Each drive wheel of a robotic mower has a gearmotor that enters the body through its side wall. This part holds the gearmotor and closes the hole.

Datum: gearbox face, z outward along the shaft.

- Gearbox: diameter 45, pilot 24 x 2.5 high, four M4 holes on a 36 mm circle at 0°, 90° and so on.
- Shaft 12 mm, with a bought rotary seal 12 x 22 x 7.
- Body: flat face at z 0, bore 52 that opens by its draft to 52.4 at this face, land out to diameter 59; four fixing points for 3.9 mm thread-forming screws on a 72 mm circle at 45°.
- The wheel's web turns at z 18.5, with screw heads down to z 16.
- Load: 132 N across the shaft at z 31; 5 N m either way.
- Splashing water, mud and wet grass.
- 40,000 a year, one pattern for both sides.

The wheel load makes a moment of 132 x 0.031 = 4.1 N m. Over fixings 51 mm apart that is about 40 N on each of four screws, and the torque puts 5 / 0.036 / 4 = 35 N across each. Glass-filled nylon carries this in a 3.5 mm plate with four ribs running toward its corners.

The plate is 66 mm square. A ring behind it enters the 52 mm bore and centres the cap while the screws are started. In front, a boss holds the shaft seal and ends at z 11.7, nearly 7 mm short of the wheel's web.

A groove 1.55 mm deep takes an O-ring of 2 mm cord, squeezed by 0.45 mm against the land. The gearbox screws pass through holes of 4.2 mm and seal under their own heads; the body screws lie outside the O-ring.

The mould's core forms pilot bore, seal seat and groove together, which keeps them concentric.

The model, in CadQuery:

```python
"""End cap. z points outward from the gearbox's face."""

import cadquery as cq

BIG = 3.9
CLEAR = {BIG: 4.5}
SEALED_HOLE = 4.2  # under an M4 sealing screw
GEARBOX_PCD = 36
PILOT_D = 24
PILOT_H = 2.5
SEAL_OD, SEAL_W, SEAL_SEAT = 22, 7, PILOT_H + 0.7
END_CAP_T, END_CAP_PCD, END_CAP_BORE, END_CAP_RING = 3.5, 72, 52, (53, 2)


def turned(profile):
    """A body of revolution about z through corners (r, z)."""
    return cq.Workplane("XZ").polyline(profile).close().revolve(360, (0, 0, 0), (0, 1, 0))


ring_r = sum(END_CAP_RING) / 2

plate = (
    cq.Workplane("XY")
    .placeSketch(cq.Sketch().rect(66, 66).vertices().fillet(9))
    .extrude(END_CAP_T, taper=2)
)
boss = cq.Workplane("XY", origin=(0, 0, 1)).circle(28.8 / 2).extrude(SEAL_SEAT + SEAL_W + 0.5, taper=1)
spigot = turned([(23.4, 1), (23.6, -5), (END_CAP_BORE / 2 - 0.6, -5), (END_CAP_BORE / 2 - 0.1, -4), (END_CAP_BORE / 2, 1)])
ribs = (
    cq.Workplane("XY", origin=(0, 0, 1))
    .polarArray((13.5 + 30) / 2, 45, 360, 4)
    .rect(30 - 13.5, 2.2)
    .extrude(END_CAP_T + 4, taper=0.7)
)
seal_bore = turned([
    (0, -1), (PILOT_D / 2 + 0.5, -1), (PILOT_D / 2 + 0.5, 0), (PILOT_D / 2 + 0.05, 0.5), (PILOT_D / 2 + 0.05, SEAL_SEAT - 0.5),
    (SEAL_OD / 2 + 0.03, SEAL_SEAT), (SEAL_OD / 2 - 0.04, SEAL_SEAT + SEAL_W), (7.5, SEAL_SEAT + SEAL_W), (7.5, 30), (0, 30),
])
groove = cq.Workplane("XY").circle(ring_r + 1.3).circle(ring_r - 1.3).extrude(1.55)  # O-ring groove

below = cq.Workplane("XY", origin=(0, 0, -1))
end_cap_screws = below.polarArray(END_CAP_PCD / 2, 45, 360, 4).circle(CLEAR[BIG] / 2).extrude(END_CAP_T + 2)
gearbox_screws = below.polarArray(GEARBOX_PCD / 2, 0, 360, 4).circle(SEALED_HOLE / 2).extrude(END_CAP_T + 2)

result = (
    plate.union(boss)
    .union(spigot)
    .union(ribs)
    .cut(seal_bore)
    .cut(groove)
    .cut(end_cap_screws)
    .cut(gearbox_screws)
)
```
